An auxiliary switch beside a contactor needs its first fixed contact, which also brings the circuit out to two wires. Control current is 0.3 A at 240 V. Coordinates: x from the contactor's middle, z from its mounting plate, y from the switch's middle plane.

- A 3 mm silver tip is brazed underneath at x -47.7, its seat at z 62. A sprung bridge pushes up on it with about 1 N. The moving rod's axis is at x -41.5.
- The case's wall, x -52 to -50.3, has a slot for a strip 0.8 thick, open toward the barrier and ending at y 2.5; beyond that the wall is solid. The room inside takes a strip 8 wide, y -4 to 4.
- Outside the wall an arm of the case reaches to x -66 with its underside at z 62.8. A barrier stands at y -4.25.
- The second contact's tabs are at z 39.
- Two wires push on from the left with 2.8 × 0.8 receptacles and must not drag the contact out of place.

Yearly need: 3,000.

Hard brass strip, 0.8 thick, is at once the thickness of a standard 2.8 tab and stiff enough for a 1 N contact. The part is stamped and bent to a Z, then silver plated. Its bends lie across the rolling direction, so that hard brass takes them without cracks.

A straight strip would put its tabs right under the case's arm, with no room for receptacles. So outside the wall it steps back 5 mm, to z 57, which leaves 5 mm between tabs and arm for the receptacles. The tabs there are about 18 mm from those of the second contact.

A notch in one edge, 2 mm long and 1.5 deep, sits astride the 1.7 mm wall. It takes the push and pull of the receptacles, so the silver tip stays in line with the bridge.

The riser must stand them too, which keeps the step short. A tight receptacle takes about 50 N, which over a step of 14 mm makes 700 N·mm, or 820 MPa in the 8 × 0.8 section; hard brass yields at about 430, so the tabs would bend over. Over 5 mm it makes 250 N·mm, or 290 MPa in the riser and 360 MPa at the notch, where the strip is 6.5 wide.

Soft brass would yield there, and the tip is brazed on only about 1 mm from the notch. So a short current heats the joint alone, while copper jaws clamp the strip at the notch and keep it cool.

The two tabs are 7 mm long at 5.2 pitch, with cut corners as a lead-in. They are set 1.2 mm off the middle, away from the barrier, to give the receptacles room. Inside, the strip ends at x -45.7, 4.2 mm from the rod's axis.

The model, in CadQuery:

```python
"""Aux contact. The first fixed contact; outside the case it steps back to its tabs"""

import cadquery as cq

TAG_T = 0.8
AUX_WALL = (-52, -50.3)
AUX_NOTCH = 1.5
AUX_STRIP = 8
AUX_TAG = -57.5
AUX_FRONT_TAB_Z = 57  # a short step, or tight receptacles bend the tabs over
AUX_CONTACT_Z = 62
AUX_TAB, AUX_TAB_Y, AUX_TAB_PITCH = (2.8, 7), 1.2, 5.2  # twin push-on tabs 2.8 x 0.8, IEC 61210, set off from the barrier
AUX_X = -41.5
AUX_SPACE = 4.2

low, high, riser = AUX_FRONT_TAB_Z, AUX_CONTACT_Z, AUX_WALL[0] - 2
back, front, end = riser - TAG_T / 2, riser + TAG_T / 2, AUX_X - AUX_SPACE
inner, outer = TAG_T, 2 * TAG_T  # bend radii

# Sheet bent up along the riser, then in to the contact
strip = (
    cq.Workplane("XZ")
    .moveTo(AUX_TAG, low)
    .lineTo(front - outer, low)
    .tangentArcPoint((front, low + outer), relative=False)
    .lineTo(front, high - inner)
    .tangentArcPoint((front + inner, high), relative=False)
    .lineTo(end, high)
    .lineTo(end, high + TAG_T)
    .lineTo(back + outer, high + TAG_T)
    .tangentArcPoint((back, high + TAG_T - outer), relative=False)
    .lineTo(back, low + TAG_T + inner)
    .tangentArcPoint((back - inner, low + TAG_T), relative=False)
    .lineTo(AUX_TAG, low + TAG_T)
    .close()
    .extrude(AUX_STRIP / 2, both=True)
)

# The notch with which a strip sits astride the case's wall.
notch = (
    cq.Workplane("XY", origin=(AUX_WALL[0] - 0.1, AUX_STRIP / 2 - AUX_NOTCH, high))
    .box(AUX_WALL[1] - AUX_WALL[0] + 0.3, AUX_STRIP / 2 + AUX_NOTCH, TAG_T, centered=False)
)

# The end of a strip, with a tab for each of two wires.
tag = (
    cq.Workplane("XY", origin=(AUX_TAG + 0.75, AUX_TAB_Y, low))
    .rect(1.5, AUX_TAB_PITCH + AUX_TAB[0])
    .extrude(TAG_T)
)

# Flat tabs that point to -X, their corners cut for a lead-in.
wide, long = AUX_TAB
tabs = (
    cq.Workplane("XY", origin=(AUX_TAG - long / 2, AUX_TAB_Y, low))
    .pushPoints([(0, -AUX_TAB_PITCH / 2), (0, AUX_TAB_PITCH / 2)])
    .rect(long, wide)
    .extrude(TAG_T)
    .edges("|Z")
    .edges("<X")
    .chamfer(wide / 6)
)

result = strip.cut(notch).union(tag).union(tabs)
```
